This piece moves with a tilting table, ends its travel at ±10° and gives a thumbscrew something to pinch. Heights are below the tilt axis, x is from the middle, and offsets are from the table's side face.

- Table: M3 threads at x = ±27 mm, 85.07 mm down, with spacers 5.5 mm long.
- Fixed block: its flat face is also at 5.5 mm. Two lugs stand 2.2 mm out of it, together 10.8 mm long and 3.8 mm wide with round ends, centred at x = 0, 90.5 mm down.
- Between the lugs an M4 thumbscrew presses an 8 mm washer, 1 mm thick, with about 250 N. The lugs must reach into the washer to keep it from turning.
- Fingers winding the drive against the stop put about 280 N on one lug.
- 500 a year, for a dry lab.

One flat strip can do both jobs if the lugs run in a curved slot: its ends stop the tilt, and its edges are what the washer pinches. The slot follows a 90.5 mm radius and is 4.3 mm wide, 0.5 mm more than the lugs. Ten degrees is 15.8 mm of arc, so each end lies 15.8 + 5.4 = 21.2 mm from the middle.

The fixing holes sit higher than the slot's own arc would pass, so the 8.5 mm wide outline curves more tightly to join them. It still leaves over 1.6 mm of metal beside the slot.

At 1.5 mm thick, the strip lets the lugs reach 0.7 mm into the washer. The stop load bears on a slot end with 280 / (3.8 × 1.5) = 49 MPa on average, which hard 301 spring steel takes without denting. Laser cutting from sheet gives the whole shape with no tool to pay for at 500 a year.

CAD program (build123d, mm):

```python
"""Lower lock strip.

The origin is on the tilt axis, z up. y = 0 is the strip's outer face, 7 mm off the table's side face; the table is toward -y.
"""

from math import asin, cos, degrees, pi, sqrt
from build123d import *

CLEAR = {3: 3.4, 4: 4.5, 6: 6.6}
DIAL_Z = 24
DIAL_H = 8
SIDE = 65
STAGE_H = 26
SEAM_GAP = 0.4
HALF = SIDE / 2
PIVOT_H = 50  # from the tilt axis down to the table of a second stage, which stands on this one
RAIL = 8.5
RAIL_GAP = 1.5
RACE_Y = 19.75
ROLLERS = 8
ROLLER_PITCH = 6
PRELOAD_GAP = 0.5
MODULE = 0.6
SECTOR_W = 19.5
SECTOR_SCREW_X = 16.3
WORM_H = 8
LOCK_X = 27
STRIP_W = 8.5
STRIP_T = 1.5
STRIP_SLOT = 4.3
STRIP_SAG = 0.3
LUG_SPAN = 10.8
OUTER_Y, INNER_Y = RACE_Y + RAIL_GAP / 2, RACE_Y - RAIL_GAP / 2  # grooved faces of the rails
PIVOT_Z = DIAL_Z + DIAL_H + 2 * STAGE_H + PIVOT_H


def under(radius, x):
    """Height of an arc about the pivot, at x."""
    return -sqrt(radius**2 - x**2)


class Stage:
    """Heights and radii of one tilt stage, from its tilt axis."""

    def __init__(self, name, depth, seam, worm_d, tilt, corner_thread, hollow, heading, flat_side):
        self.name, self.seam, self.worm_d, self.tilt = name, seam, worm_d, tilt
        self.corner_thread, self.hollow, self.flat_side = corner_thread, hollow, flat_side
        self.place = Location((0, 0, PIVOT_Z), (0, 0, heading))
        self.top, self.floor = -depth, -depth - STAGE_H
        self.worm_z = self.floor + WORM_H
        self.wheel = -self.worm_z - worm_d / 2  # pitch radius of the sector
        self.teeth = round(2 * self.wheel / MODULE)  # on the whole circle
        self.helix = asin(MODULE / worm_d)
        self.lead = pi * MODULE / cos(self.helix)
        self.race = seam - 1 - RAIL / 2
        self.back = self.race - RAIL / 2 - 1  # seat of the sector
        self.ridge = self.wheel + 2 * MODULE
        self.slot = seam - 4
        self.slot_angle = tilt + degrees((LUG_SPAN - STRIP_SLOT) / 2 / self.slot)
        self.screw_angle = degrees(asin(SECTOR_SCREW_X / sqrt(depth**2 + SECTOR_SCREW_X**2)))
        self.rollers = [degrees((i - (ROLLERS - 1) / 2) * ROLLER_PITCH / self.race) for i in range(ROLLERS)]
        self.cage_angle = self.rollers[-1] + 1
        self.ticks = [(a, 2 if a % 5 else 3.3 if a else 4.2) for a in range(-tilt - 7, tilt + 8)]
        # Steps across the table's underside and the cradle's top: radius, from y, to y
        self.channels = [(self.race - RAIL / 2, -OUTER_Y - RAIL - PRELOAD_GAP, OUTER_Y + RAIL),
                         (self.back + 0.5, -OUTER_Y, OUTER_Y),
                         (self.back, -SECTOR_W / 2 - 0.25, SECTOR_W / 2 + 0.25)]
        self.ledges = [(self.race + RAIL / 2, INNER_Y - RAIL, HALF), (seam + SEAM_GAP, INNER_Y, HALF)]


LOWER = Stage("Lower", PIVOT_H + STAGE_H, seam=94.5, worm_d=11.6, tilt=10, corner_thread=4, hollow=7, heading=-90, flat_side=180)
s = LOWER

ends = [(x, under(s.race, x)) for x in (-LOCK_X, LOCK_X)]
with BuildPart() as strip:
    with BuildSketch(Plane.XZ):
        with BuildLine(mode=Mode.PRIVATE):
            middle = ThreePointArc(ends[0], (0, -s.slot - STRIP_SAG), ends[1])
            slot = CenterArc((0, 0), s.slot, -90 - s.slot_angle, 2 * s.slot_angle)
        SlotArc(middle, STRIP_W)
        SlotArc(slot, STRIP_SLOT, mode=Mode.SUBTRACT)  # its ends stop the tilt
        with Locations(ends):
            Circle(CLEAR[3] / 2, mode=Mode.SUBTRACT)
    extrude(amount=STRIP_T)

result = strip.part
```
